A desktop robot arm made of thin plastic tends to tip forward, so its base needs a dead weight of at least 25 g inside the shorter of its two rear beams. The beam is hollow and leaves a room 75 mm long, 12 mm wide and 12 mm high; its pocket and cover will be shaped round the weight. Narrow slots in the beam's roof leave the weight in view, the kit is often splashed with water, and the child who builds it handles the piece. 100,000 are needed a year, at the lowest cost.

The only job is mass in a small room, so density and price decide. Solid ABS filling the whole 75 × 12 × 12 mm would weigh about 11 g. Steel does it with space left.

I take a flat bar 65 mm long, 10 mm wide and 6 mm thick: 3,860 mm³, or 30 g. Mild steel is enough, since it carries nothing. It is blanked from 6 mm strip in one stroke; the cut edge is 146 mm long, so at about 300 N/mm² the press needs some 260 kN.

The four corners have a 2.5 mm radius. That is kinder to the punch and to the child's fingers. Blanking alone would round the edge of one flat face a little, but leave a sharp burr round the other that can cut the child. So before plating, the bars are tumbled until the burr is gone and the edges round both faces have a radius of about 0.3 mm. There is no hole, because the cover can hold the bar. Zinc plating keeps off rust where the slots let water in.

CAD program (FreeCAD, mm):

```python
"""Short bar."""

import FreeCAD as App
import Part
from FreeCAD import Vector

BAR_HIGH = 10
BAR_THICK = 6
BAR_LONG = {1: 65, -1: 100}


def make_bar(side):
    """Counterweight; it lies flat on z = 0, its length along y."""
    long = BAR_LONG[side]
    bar = Part.makeBox(BAR_HIGH, long, BAR_THICK, Vector(-BAR_HIGH / 2, -long / 2, 0))
    uprights = [e for e in bar.Edges if abs(e.CenterOfMass.z - BAR_THICK / 2) < 1e-4 and e.BoundBox.ZLength > 1]
    bar = bar.makeFillet(2.5, uprights)
    edges = [e for e in bar.Edges if abs(abs(e.CenterOfMass.z - BAR_THICK / 2) - BAR_THICK / 2) < 1e-4]
    return bar.makeFillet(0.3, edges)  # round both flat faces, by tumbling, which also takes off the burr


result = make_bar(1)
Part.show(result)
```
